- A small quadcopter holds its height by air pressure. This piece keeps the propellers' draught and daylight off the pressure sensor, while slow changes of pressure still get through.
- The sensor stands on a flat circuit board: 2.5 mm long, 2 mm wide, 1 mm high. Its port is in the top.
- The piece may touch the sensor but must not press hard on it.
- Room above the board: 8 mm high, 8 x 8 mm in plan.
- It is placed by hand and must stay put through hard landings.
- Quantity: 100,000 a year.

Open-cell foam lets air seep through but stops gusts, so it can lie right on the port. It must be black, as pale foam lets daylight through.

The piece is a small arch, 5 mm wide, 4 mm high and 3 mm deep. Its notch is as wide as the sensor, 2 mm, but only 0.7 mm high. That leaves 3.3 mm of foam above the port. The depth covers the sensor's 2.5 mm with a little over at each end.

Two feet, each 1.5 mm wide, stand on the board beside the sensor. Tape under them holds the piece, and no adhesive comes near the port.

The notch is lower than the sensor because tape 0.1 mm thick lifts the arch by as much. With a notch 1 mm high the foam would miss the port, and draught and light would get in through the gap over the sensor. At 0.7 mm the foam gives by 0.2 mm and, at no more than 5 kPa for a soft grade, presses on the sensor's 5 mm² with no more than 0.025 N.

The arch is the same all through its depth. It can be cut lying on its side from 3 mm sheet, notch and all, in one stroke of a steel-rule die, and is then stood up.

CAD program (FreeCAD, mm):

```python
"""Barometer foam. An arch that is stuck to the board; it lies on the sensor's port and keeps draught and light off it.

Drawn lying on its side, as it is cut: x runs across it, y up from the board and z along its depth."""

import FreeCAD as App
import Part
from FreeCAD import Vector

BARO_SIZE = (2.5, 2, 1)
FOAM_SIZE = (5, 4, 3)
FOAM_TAPE, FOAM_SQUEEZE = 0.1, 0.2                  # the tape under its feet, and how far it gives over the sensor


def symmetric(half):
    """A cross-section that is symmetric about its upright axis."""
    return half + [(-y, z) for y, z in half[::-1]]


def outline(points):
    corners = [Vector(x, y, 0) for x, y in points]
    return Part.makePolygon(corners + corners[:1])


def foam_outline():
    half, sensor = FOAM_SIZE[0] / 2, BARO_SIZE[1] / 2
    notch = BARO_SIZE[2] - FOAM_TAPE - FOAM_SQUEEZE
    return symmetric([(sensor, notch), (sensor, 0), (half, 0), (half, FOAM_SIZE[1])])


result = Part.Face(outline(foam_outline())).extrude(Vector(0, 0, FOAM_SIZE[2]))
Part.show(result)
```
